Pin on which one arm of a pool robot's lid handle turns, 20,000 a year. Positions run outward along the pin's axis from the robot's middle, in mm.
1. Inner support: an ear of the lid from 92.5 to 94.5, with a 4.7 hole.
2. Outer support: the lid's skirt from 106.0 to 108.4, with a 6.1 hole and two opposite keyways, 1.8 wide and reaching 3.85 from the axis.
3. Between them the arm, 95 to 105.5, turns on the pin in a 6.25 bore. A rubber ring of 6 x 1.5 at 104.4 rubs on the pin, which must not turn with it.
4. Pushed in from outside by hand, without tools or loose fasteners, and stays in through years of use.
5. Carries 20 N across its axis, half of a full basket's weight.
6. Chlorinated water.

Acetal slides well, springs back and hardly swells in water, so one moulded piece can be bearing, snap and key together. The shank is 6 mm, to suit the arm and the ring, and steps down to a 4.6 mm tip for the ear.

The tip is split by a 1.4 mm slot. Its barbs stand 0.4 mm outside the ear's hole on each side. They are 3.4 mm wide, and their corners must move in by 0.54 mm each to enter the round hole, so the prongs close by 1.1 mm to pass, and a little more at their very ends, since they tilt. The slot just allows this, and they spring out behind the ear. The slot runs on to 102.4, so the prongs are 10 mm long and bend gently.

At the other end a head 8.4 mm across stops on the skirt. Two keys of 1.6 mm under it sit in the keyways and hold the pin against the ring's friction. The pin is moulded lying in the parting face.

The part in FreeCAD (millimetres):

```python
"""Pivot pin."""

import FreeCAD as App
import Part
from FreeCAD import Vector

SIDES = (1, -1)
SKIRT_X = 108.5
PIVOT_D = 6
PIVOT_TIP = 4.6
PIVOT_BARB = 0.4
PIVOT_KEY = 1.6
ARM_IN = 95
ARM_OUT = 105.5


def block(x0, x1, y0, y1, z0, z1):
    return Part.makeBox(abs(x1 - x0), abs(y1 - y0), abs(z1 - z0), Vector(min(x0, x1), min(y0, y1), min(z0, z1)))


def turned(*profile):
    """A profile of (radius, z) turned about z."""
    points = [Vector(r, 0, z) for r, z in profile]
    return Part.Face(Part.makePolygon(points + points[:1])).revolve(Vector(0, 0, 0), Vector(0, 0, 1), 360)


tip, r, barb, head = PIVOT_TIP / 2, PIVOT_D / 2, ARM_IN - 2.6, SKIRT_X + 0.1

# its split tip snaps through the lid's ear; two keys keep it from turning
pin = turned((0, barb - 1.5), (tip - 0.3, barb - 1.5), (tip + 0.05 + PIVOT_BARB, barb - 0.3), (tip + 0.05 + PIVOT_BARB, barb), (0, barb))
pin = pin.common(block(-1.7, 1.7, -5, 5, 0, head))
pin = pin.fuse(turned((0, barb), (tip, barb), (tip, ARM_IN - 0.2), (r, ARM_IN + 0.5), (r, head), (r + 1.2, head), (r + 1, head + 1.2), (0, head + 1.2))).removeSplitter()
pin = pin.fuse(block(-PIVOT_KEY / 2, PIVOT_KEY / 2, -r - 0.7, r + 0.7, ARM_OUT + 0.7, head)).removeSplitter()
for slot in [block(-r - 1, r + 1, -0.7, 0.7, 0, barb + 10)] + [block(s * 0.7, s * (r + 1), -0.7, 0.7, barb, head - 0.6) for s in SIDES]:
    pin = pin.cut(slot)

result = pin.removeSplitter()
Part.show(result)
```
